A robot's right knee is hidden by a barrel lying across the leg, split in the leg's middle plane. This half faces the other leg. The knee is set between straight and 20° bent and then clamped.

From the knee axis in the middle plane, in mm:

- The thigh's cover is hollowed to radius 68.1 round the axis, and this part is glued into it.
- The shin's cover is hollowed to radius 71 and must not touch. The thigh's cover is 58 in half width here, the shin's 55. From about 41 out, both hollows curve in toward the axis: at 55 out, the thigh's is down to radius 63 and the shin's to 68.
- The thigh's frame enters from above. With screw heads it is 32.5 in half width, and it reaches 38 forward and 35 back.
- The shin's frame leaves below. It is 33.5 in half width; when straight it reaches 30 forward and 43 back at 60 below.
- Clamp screws' heads stand 38.5 out near the axis.

It is painted in its own colour, bears nothing but itself and stays indoors. Quantity: five a year.

Both neighbours are hollowed round the knee axis, so the outside is a barrel of radius 68. That leaves 0.1 for glue at the thigh and 3 mm at the shin. From about 41 out it rounds off, as both hollows do, to a shallow dome 73 mm out, well past the clamp screws.

The wall is 3 mm, and up to 4 where the end rounds off. Glue on the thigh's rim holds the part, so it has no screws or posts.

The upper opening is 35 in half width and runs from 42 forward to 44 back, round the thigh's frame and its screw heads. The lower one is 37 in half width and longer behind: 40 forward, and 62 back at the skin. With the knee at 20°, the shin's rear edge comes to about 43 cos 20° + 60 sin 20° = 61.

The lower opening's rear edge is cut square to the wall, on a plane through the knee axis that falls 25° toward the back, so the wall keeps its 3 mm. An upright cut at 63 back would meet the barrel at only 22°, and the wall there would run out from 2.6 to nothing over 7.6 of height. Measured along a shin bent 20°, the edge lies 25° + 20° = 45° below the rear, so its inner corner is 65 cos 45° = 46 back. The shin's frame reaches 43 at most there, and clears it by at least 3. The other half's designer is asked for the same cut, so that the edges meet in the middle plane.

It is printed from PA12 powder, since the doubly curved end would otherwise need a mould for five pieces. Filling and paint follow.

The part in CadQuery (millimetres):

```python
"""Knee cover inner.

x = 0 in the leg's middle plane, +x toward the other leg, -y forward, z up. The knee axis lies at y = 2, z = 414.
"""

import math
import cadquery as cq

KNEE = (2, 414)
WALL = 3
KNEE_COVER = [(68, 0), (68, 54, 22), (40, 70, 60), (0, 73)]  # radius, half length, rounding
EDGE_FALL = math.radians(25)  # the lower opening's rear edge lies on a plane through the knee axis that falls so far toward the back


def box(u0, v0, u1, v1, r):
    """A rectangle between two opposite corners, its corners rounded."""
    return (
        cq.Sketch()
        .push([((u0 + u1) / 2, (v0 + v1) / 2)])
        .rect(u1 - u0, v1 - v0)
        .reset()
        .vertices()
        .fillet(r)
    )


def barrel(profile, centre, grow=0):
    """The inner half of a joint cover's body about a lateral axis."""
    (r0, _), (r1, h1, bend1), (r2, h2, bend2), (_, h3) = profile
    half = (
        cq.Sketch()
        .polygon([
            (0, 0),
            (0, -r0 - grow),
            (h1 + grow, -r1 - grow),
            (h2 + grow, -r2 - grow),
            (h3 + grow, 0),
            (0, 0),
        ])
        .vertices(">>X[1]")
        .fillet(bend1 + grow)
        .reset()
        .vertices(">>X[-2]")
        .fillet(bend2 + grow)
        .reset()
    )
    return (
        cq.Workplane("XY", origin=(0, *centre))
        .placeSketch(half)
        .revolve(360, (0, 0, 0), (1, 0, 0))
    )


upper_opening = (
    cq.Workplane("XY", origin=(0, 0, KNEE[1]))
    .placeSketch(box(-35, -40, 35, 46, 4))
    .extrude(80)
)
lower_opening = (
    cq.Workplane("XY", origin=(0, 0, KNEE[1] - 80))
    .placeSketch(box(-37, -38, 37, 40, 4))
    .extrude(62)
)

# the opening's rear, its edge square to the wall
way = (0, math.cos(EDGE_FALL), -math.sin(EDGE_FALL))
rear_opening = (
    cq.Workplane(cq.Plane(origin=(0, *KNEE), xDir=(1, 0, 0), normal=way))
    .placeSketch(box(-37, 0, 37, 50, 4))
    .extrude(80)
)

result = (
    barrel(KNEE_COVER, KNEE)
    .cut(barrel(KNEE_COVER, KNEE, -WALL))
    .cut(upper_opening)
    .cut(lower_opening)
    .cut(rear_opening)
)
```
